A label roll must stop turning soon after the printer stops pulling, so a sprung lever presses a shoe on the roll's brake drum; this part is the friction face between them. From the drum's axis, the smooth acetal rim lies at a radius of 69 mm and has a flat track 8 mm wide, while the shoe's screw heads begin at 78 mm. The shoe is an aluminium plate 44 mm wide and 8 mm thick, whose hollow will be cut to suit. The lever presses with about 60 N while the drum turns, about 2 N m of braking is wanted, and the lever can follow 3 mm of wear. Paper dust is present; 150 a year are needed.

Braking 2 N m at a 69 mm radius takes 29 N of friction, so from 60 N of pressure the lining needs a coefficient of 0.48. Few hard materials reach that on smooth plastic. NBR rubber can, at about 0.6, though dust may lower it and this has to be tested.

The lining is a curved strip whose inner face has the drum's own radius, so it touches over its full 44 mm from the start. Pressure is then 60 / (44 × 8) = 0.17 MPa, which is gentle on rubber and rim.

It is 6 mm thick: 3 mm to wear and 3 mm left, so the shoe never meets the drum within the lever's range. Its back, at a radius of 75 mm, stays 3 mm clear of the screw heads.

Cut flat by water jet from 8 mm sheet, the strip comes out with both curves finished and needs no mould. A laser would leave char and soot on the very faces that rub and take the glue. It is glued into the shoe's matching hollow, so no fastener can reach the drum.

The model, in build123d:

```python
"""Brake lining. The drum's axis runs along z, through x = 0 and y = -79."""

from build123d import *

CUT = Mode.SUBTRACT
DRUM_D = 138
BRAKE_R = 79
SHOE_L = 44
SHOE_T = 8
LINING_T = 6

with BuildPart() as lining:
    with BuildSketch():
        with Locations((0, -BRAKE_R)):
            Circle(DRUM_D / 2 + LINING_T)
            Circle(DRUM_D / 2, mode=CUT)
        Rectangle(SHOE_L, BRAKE_R, mode=Mode.INTERSECT)
    extrude(amount=SHOE_T)

result = lining.part
```
